- Insulates a battery stack's main fuse (350 A, up to 57.6 V) against a 12 mm test finger. It stays on while the fuse is changed from the front; a separate clear window then closes it.
- Datum: first M10 stud, on the front face of its 3 mm steel bracket; z points forward.
- Second stud at x = -61. The fuse, 85 x 36 mm, reaches z = 59, gets warm and needs rising air.
- A cable lug, 28 mm wide, leaves the second stud toward +y, between z = 34 and 56.
- A lead 50 mm wide comes from behind to the first stud, 39 to 42 mm above it. On the other stack this part is turned half round, and the lead comes from -y.
- The bracket is 52 mm high, and 78 mm from x = 33.5 on; a tab 18 mm wide at x = -61 runs out to y = -64. It has M4 threads at (42.5, ±10) and (-61, -55).
- Behind it, the stack's face is at z = -12, with a 40 mm band 2.3 mm proud.
- Room: to x = -91 and z = 86.
- 0 to 40 °C; 20,000 a year.

This is a deep box with many openings, so I mould it, in PA6-GF30 V0: insulating, flame-retardant and stiff beside a warm fuse. Walls are 2 mm with 1 degree of draft.

It measures 118.5 x 93 mm and reaches from 1 mm before the stack's face to z = 62, 3 mm beyond the fuse. The height clears the lead by about 1.5 mm, above or below, so one shape serves both stacks.

A front window of 102 x 41 mm passes the fuse and a socket for its nuts. From it a way 30 mm wide runs out through one side, with 1 mm on each side of the lug.

Air rises through 13 slots on one side and 8 beside the cable's way on the other. They widen from 3.2 to 4.8 mm, too narrow for the finger, and run out to the front. The notches for bracket and band open to the rear. Two mould halves can therefore form everything without slides.

Three ears take M4 screws, and two bosses hold threaded inserts for the window.

The model, in CadQuery:

```python
"""Fuse shroud."""

import math
import cadquery as cq

CELLS = 8
CELL_T = 59
PAD_T = 2
BOARD_T = 1
CELL_PITCH = CELL_T + PAD_T
CELL_X = [(k - (CELLS - 1) / 2) * CELL_PITCH for k in range(CELLS)]
CELLS_END = CELL_X[-1] + CELL_T / 2
PLATE_X = CELLS_END + PAD_T + BOARD_T
PLATE_LINE = 10  # from the inner face of the stack's end plate to the line of the screws that hold the bracket
BAND_W = 40
BAND_T = 0.8
BRACKET_T, SPACER_L = 3, 8
SHORT_POST_H = 35
TERMINAL_X = CELL_X[-1]
BRACKET_REACH = PLATE_X + PLATE_LINE - TERMINAL_X
BRACKET_H = 52
BRACKET_FOOT = (18, 78)
FUSE_PITCH = 61
SHROUD_X, SHROUD_FUSE_X, SHROUD_H, SHROUD_WALL, SHROUD_R = 31.5, -FUSE_PITCH - 26, 93, 2, 5
SHROUD_RIM, SHROUD_FRONT, SHROUD_PLAY = -SPACER_L - BRACKET_T, 62, 1  # from the bracket's face
AIR_SLOT, AIR_FLOOR, AIR_X = (3.2, 8), 15, range(-74, 23, 8)  # slots below and above the fuse, as they are at their floor; air rises through them
WINDOW_W, WAY_W, WAY_UNDER = 40, 30, 2  # opening for fuse and socket; way of a lug, and its floor below the palm
EAR_W, EAR_T, SHROUD_EARS, SHROUD_TAB = 14, 2.5, [(BRACKET_REACH, -10), (BRACKET_REACH, 10)], (-FUSE_PITCH, -55)
INSERT_D = 5
INSERT_HOLE_L = 8
BOSS_D = 9
BOSS_L = 10
SHIELD_INSET = 2.5
SHIELD_SCREW_Y = 31
CLEAR = {3: 3.4, 4: 4.5, 5: 5.5, 6: 6.6, 8: 9, 10: 11}
DRAFT = 1
SHUT_OFF = 3
ROOT_R = 0.6

SHROUD_SPAN = (SHROUD_FUSE_X, SHROUD_X)
SHIELD_SCREWS = [(-FUSE_PITCH / 2, s * SHIELD_SCREW_Y) for s in (-1, 1)]


def tub(xs, ys, rim, front, inset=0):
    """A drafted box from its rim to its front, or, with a wall's inset, the room in it."""
    return (
        cq.Workplane("XY", origin=(sum(xs) / 2, sum(ys) / 2, rim))
        .sketch()
        .rect(xs[1] - xs[0] - 2 * inset, ys[1] - ys[0] - 2 * inset)
        .vertices()
        .fillet(SHROUD_R - inset)
        .finalize()
        .extrude(front - inset - rim, taper=DRAFT)
        .faces(">Z")
        .edges()
        .fillet(2 * ROOT_R if inset else SHIELD_INSET)
    )


def notch(u0, u1, v0, v1, height):
    """A notch in the rim, from a rectangle between its edges."""
    return (
        cq.Workplane("XY", origin=((u0 + u1) / 2, (v0 + v1) / 2, SHROUD_RIM))
        .rect(u1 - u0, v1 - v0)
        .extrude(height, taper=SHUT_OFF)
    )


def shroud_room():
    """What is hollowed out from behind: the inside, and the notches for bracket and band."""
    left, right = SHROUD_SPAN
    neck, tab, band = (size / 2 + 2 * SHROUD_PLAY for size in (BRACKET_H, BRACKET_FOOT[0], BAND_W))
    return (
        tub((left, right), (-SHROUD_H / 2, SHROUD_H / 2), SHROUD_RIM, SHROUD_FRONT, SHROUD_WALL)
        .union(notch(0, BRACKET_REACH + EAR_W, -neck, neck, -SHROUD_RIM))
        .union(notch(left - EAR_W, 0, -band, band, BAND_T + 2 * SHROUD_PLAY))
        .union(notch(SHROUD_TAB[0] - tab, SHROUD_TAB[0] + tab, SHROUD_TAB[1] - EAR_W, 0, -SHROUD_RIM))
    )


def shroud_window():
    """The window over the studs, with the way of the lug."""
    floor = SHORT_POST_H - WAY_UNDER
    post, half, way = -FUSE_PITCH, WINDOW_W / 2, WAY_W / 2
    corners = [
        (post - half, -half),
        (half, -half),
        (half, half),
        (post + way, half),
        (post + way, SHROUD_H * 0.6),
        (post - way, SHROUD_H * 0.6),
        (post - way, half),
        (post - half, half),
    ]
    plan = cq.Wire.makePolygon([cq.Vector(x, y, floor) for x, y in corners], close=True)
    plan = plan.fillet2D(SHROUD_WALL, plan.Vertices())
    height = SHROUD_FRONT - floor
    front = plan.offset2D(height * math.tan(math.radians(DRAFT)), "intersection")[0]
    return cq.Workplane(obj=cq.Solid.makeLoft([plan, front.translate(cq.Vector(0, 0, height))]))


def air_slots():
    """The fuse's air slots, open to the front."""
    height = SHROUD_FRONT - AIR_FLOOR
    growth = 2 * height * math.tan(math.radians(DRAFT))
    slot = (
        cq.Workplane("XY", origin=(0, 0, AIR_FLOOR))
        .rect(*AIR_SLOT)
        .workplane(offset=height)
        .rect(AIR_SLOT[0] + growth, AIR_SLOT[1] + growth)
        .loft()
        .faces("<Z")
        .edges("|Y")
        .fillet(2 * ROOT_R)
        .val()
    )
    points = [
        (x, s * SHROUD_H / 2)
        for s in (-1, 1)
        for x in AIR_X
        if s < 0 or x > -FUSE_PITCH + WAY_W / 2 + AIR_X.step
    ]
    return cq.Workplane("XY").pushPoints(points).eachpoint(lambda loc: slot.moved(loc))


box = tub(SHROUD_SPAN, (-SHROUD_H / 2, SHROUD_H / 2), SHROUD_RIM, SHROUD_FRONT)

# ears and tab, with a fillet where they meet the wall
ears = (
    cq.Workplane("XY")
    .pushPoints([(SHROUD_X, y) for x, y in SHROUD_EARS])
    .slot2D(2 * (BRACKET_REACH - SHROUD_X) + EAR_W, EAR_W)
    .extrude(EAR_T)
)
tab = (
    cq.Workplane("XY")
    .center(SHROUD_TAB[0], -SHROUD_H / 2)
    .slot2D(2 * (-SHROUD_H / 2 - SHROUD_TAB[1]) + EAR_W, EAR_W, 90)
    .extrude(EAR_T)
)
box = (
    box.union(ears)
    .union(tab)
    .edges("%LINE")
    .filter(lambda e: abs(e.Center().z - EAR_T) < 0.1 and abs(e.Length() - EAR_W) < 0.1)
    .fillet(2 * ROOT_R)
)
box = box.cut(
    cq.Workplane("XY").pushPoints(SHROUD_EARS + [SHROUD_TAB]).circle(CLEAR[4] / 2).extrude(EAR_T)
)

box = box.cut(shroud_room())

# bosses for the shield's inserts
for x, y in SHIELD_SCREWS:
    boss = cq.Solid.makeCone(
        BOSS_D / 2,
        BOSS_D / 2 - BOSS_L * math.tan(math.radians(DRAFT)),
        BOSS_L,
        cq.Vector(x, y, SHROUD_FRONT),
        cq.Vector(0, 0, -1),
    )
    box = box.union(cq.Workplane(obj=boss))
ceiling = SHROUD_FRONT - SHROUD_WALL
box = box.edges(
    cq.selectors.BoxSelector(
        (-FUSE_PITCH / 2 - 1, -SHIELD_SCREW_Y - 1, ceiling - 0.1),
        (-FUSE_PITCH / 2 + 1, SHIELD_SCREW_Y + 1, ceiling + 0.1),
    )
).fillet(ROOT_R)

# what is opened from the front
inserts = (
    cq.Workplane("XY", origin=(0, 0, SHROUD_FRONT))
    .pushPoints(SHIELD_SCREWS)
    .circle(INSERT_D / 2)
    .extrude(-INSERT_HOLE_L)
)
box = box.cut(shroud_window()).cut(air_slots()).cut(inserts)

result = box
```
